A lift's plastic side door is stiffened by a steel tube behind its skin. This part joins the two halfway along.

- The tube is 20 mm in diameter and runs level, with its near side 6 mm from the skin. It is straight here for at least 90 mm.
- The skin is 3 mm ASA and must show no fastener outside.
- The flat band of skin behind the tube is only about 20 mm high, between a crease below and a sunk panel above. To stay on it, this part's middle sits 3 mm below the tube's.
- Wind and hands pull or push here with 60 N.
- Sun on a dark day or a hot one: steel and plastic grow differently. The tube is also bonded to the door near its hinge, about 570 mm from here.

Two per machine, so 80 a year.

With no fastener allowed through the skin, the joint has to be glued, and a round tube offers glue only a line. So the tube gets a flat foot: a 3 mm strip of S355 that fills half the gap and leaves the other half to the glue, welded to the tube first and bonded to the door afterwards.

The strip is 18 high, which keeps it on the flat band, and 90 long to win the area back. That gives about 1,600 mm² of glue, and 60 N on it is under 0.04 MPa. The low stress allows a soft adhesive, which can let the plastic grow against the steel, but only if it is thick enough to shear. A 6 mm strip would take up the whole gap and leave it no thickness at all. ASA grows about 0.08 mm more than steel per metre and degree, so 40 degrees shift the skin here by 0.57 × 0.08 × 40 = 1.8 mm against the tube. So the strip is 3 mm thick, which leaves 3 mm for the glue. A shift of 1.8 mm across 3 mm stretches the glue by √(1 + 0.6²) − 1 = 17%, and an elastic polyurethane breaks only beyond 200%. Two rubber spacers, 5 mm square and 3 thick, hold the gap while it sets.

The corners have 4 mm radii, so that peeling doesn't start at a point. It is cut by laser from offcuts and painted with the tube.

The part in build123d (millimetres):

```python
"""Door pad."""

from functools import cache
from math import acos, atan2, cos, degrees, radians, sin, tan
from build123d import *

DOOR_PAD_T, DOOR_GLUE_T = 6, 3  # the gap from skin to tube, and the soft glue's share of it
FAR = 5000
PLANES = {"x": Plane.YZ, "y": Plane.XZ, "z": Plane.XY}


def polar(r, angle):
    return Vector(r * cos(radians(angle)), r * sin(radians(angle)))


def heading(v):
    return degrees(atan2(v.Y, v.X))


def both(v):
    return (-v, v)


def outline(*nodes):
    """A face through corners (x, y), rounded corners (x, y, radius) and centres (x, y, 0, radius) that its edge runs round."""
    nodes = [(*n, 0, 0)[:4] for n in nodes]
    if sum(a[0] * b[1] - b[0] * a[1] for a, b in zip(nodes, nodes[1:] + nodes[:1])) < -1e-6:
        nodes.reverse()
    sides, arcs = [], []
    for a, b in zip(nodes, nodes[1:] + nodes[:1]):
        span = Vector(b[:2]) - Vector(a[:2])
        out = polar(1, heading(span) - degrees(acos((a[3] - b[3]) / span.length)))
        sides.append([Vector(a[:2]) + out * a[3], Vector(b[:2]) + out * b[3], heading(out) + 90])
    for k, (x, y, r, wrap) in enumerate(nodes):
        before, after = sides[k - 1], sides[k]
        turn = (after[2] - before[2]) % 360 if wrap else (after[2] - before[2] + 180) % 360 - 180
        if r:
            setback = r * tan(radians(abs(turn) / 2))
            before[1], after[0] = before[1] - polar(setback, before[2]), after[0] + polar(setback, after[2])
        if r or wrap:
            arcs.append(Edge.make_tangent_arc(before[1], polar(1, before[2]), after[0]))
    face = Face(Wire([*arcs, *(Edge.make_line(a, b) for a, b, _ in sides if (a - b).length > 1e-5)]))
    return face if face.normal_at().Z > 0 else -face


def rect(x0, x1, y0, y1, r=0):
    return outline((x0, y0, r), (x1, y0, r), (x1, y1, r), (x0, y1, r))


def disc(d, centre=(0, 0)):
    return Face(Wire.make_circle(d / 2, Plane(tuple(centre)[:2])))


def pad(axis, sketch, start, end, mode=Mode.ADD):
    """Extrudes a sketch along an axis, from start to end. Its coordinates are the two other axes, in their order."""
    plane = PLANES[axis]
    way = -plane.z_dir if axis == "y" else plane.z_dir
    extrude((plane * sketch).moved(Location(way * start)), end - start, dir=way, mode=mode)


def cut(axis, sketch, start=-FAR, end=FAR):
    pad(axis, sketch, start, end, Mode.SUBTRACT)


def holes(axis, d, centres, start=-FAR, end=FAR):
    cut(axis, Sketch([disc(d, c) for c in centres]), start, end)


def plate(axis, sketch, t, *drilled):
    """A flat piece about its middle plane; drilled: pairs of a diameter and its centres."""
    with BuildPart() as piece:
        pad(axis, sketch, -t / 2, t / 2)
        for d, centres in drilled:
            holes(axis, d, centres)
    return piece.part


@cache
def make_door_pad():
    """Drawn from the middle of the gap, with the skin toward +z: it lies against the tube, and the glue fills the rest."""
    return Pos(0, 0, -DOOR_GLUE_T / 2) * plate("z", rect(*both(45), *both(9), 4), DOOR_PAD_T - DOOR_GLUE_T)


result = make_door_pad()
```
